Two round steel rails run along the top of a robot and carry a 5.4 kg inverter at their rear ends. Each rail rests on the frame at two points, and each point needs a support: four a year.

Datum is the top face of the frame tube. An M5 rivet nut is set in it, its flat 10 mm head standing 1 mm proud. The rail is 25 mm in diameter and its axis is 36 mm up. An M5 screw comes down through the rail and the support into the nut. It runs inside a 10 mm sleeve welded through the rail, whose square-cut lower end is level with the rail's lowest point.

The support passes through a window in the deck, 25 mm across the rail. At the rear point the window is 28 mm long, with the screw in its middle; at the front one it runs from 9 mm behind the screw to the front panel, 10 mm ahead of it. It should stop the rail from rolling sideways, and may see 500 N downward if the robot is knocked over.

The rail's underside is 23.5 mm above the tube and the nut's head takes 1 mm, so the support is 22.5 mm high under the rail. I cut its profile by laser from 15 mm 6061 plate and stand it on edge, 22 mm wide. That leaves room all round in the deck's window.

The top is a hollow of 12.5 mm radius, with lips rising 4 mm on either side to keep the rail from rolling off. A round hollow alone would foul the sleeve: 5 mm from the middle, the sleeve's square end stands 1 mm below the rail's curve. A flat 12 mm wide at the bottom makes room for it, and the screw then clamps solidly through sleeve, saddle and nut.

The 5.5 mm screw hole runs up the middle of the plate's thickness, with 4.75 mm of metal on each side. It is drilled afterwards, since the laser cuts only across the plate. At 500 N it bears on the nut's head at about 9 MPa, which is little for this alloy.

The model, in OpenSCAD:

```openscad
/*
Rail saddle.

It lies as the laser cuts it: y is up, from the top of the nut's head, 1 mm above the tube, and z runs along the rail.
FRAME_TOP and RAIL_Z are heights above the robot's wheel axle.
*/

$fn = 96;

M5_CLEAR = 5.5;
FRAME_TOP = 410;
RIVET_HEAD = 1;
SLEEVE_D = 10;
RAIL_D = 25;
RAIL_Z = 446;
SADDLE_W = 22;
SADDLE_T = 15;
SADDLE_RISE = 4;
eps = 1;

SADDLE_H = RAIL_Z - RAIL_D / 2 - FRAME_TOP - RIVET_HEAD;

module saddle_profile() {
    difference() {
        translate([-SADDLE_W / 2, 0])
            square([SADDLE_W, SADDLE_H + SADDLE_RISE]);
        translate([0, SADDLE_H + RAIL_D / 2]) {
            circle(d = RAIL_D);
            square([SLEEVE_D + 2, RAIL_D], center = true);  // a flat for the sleeve
        }
    }
}

module saddle() {
    difference() {
        linear_extrude(SADDLE_T)
            saddle_profile();
        translate([0, -eps, SADDLE_T / 2])
            rotate([-90, 0, 0])
                cylinder(d = M5_CLEAR, h = SADDLE_H + SADDLE_RISE + 2 * eps);
    }
}

saddle();
```
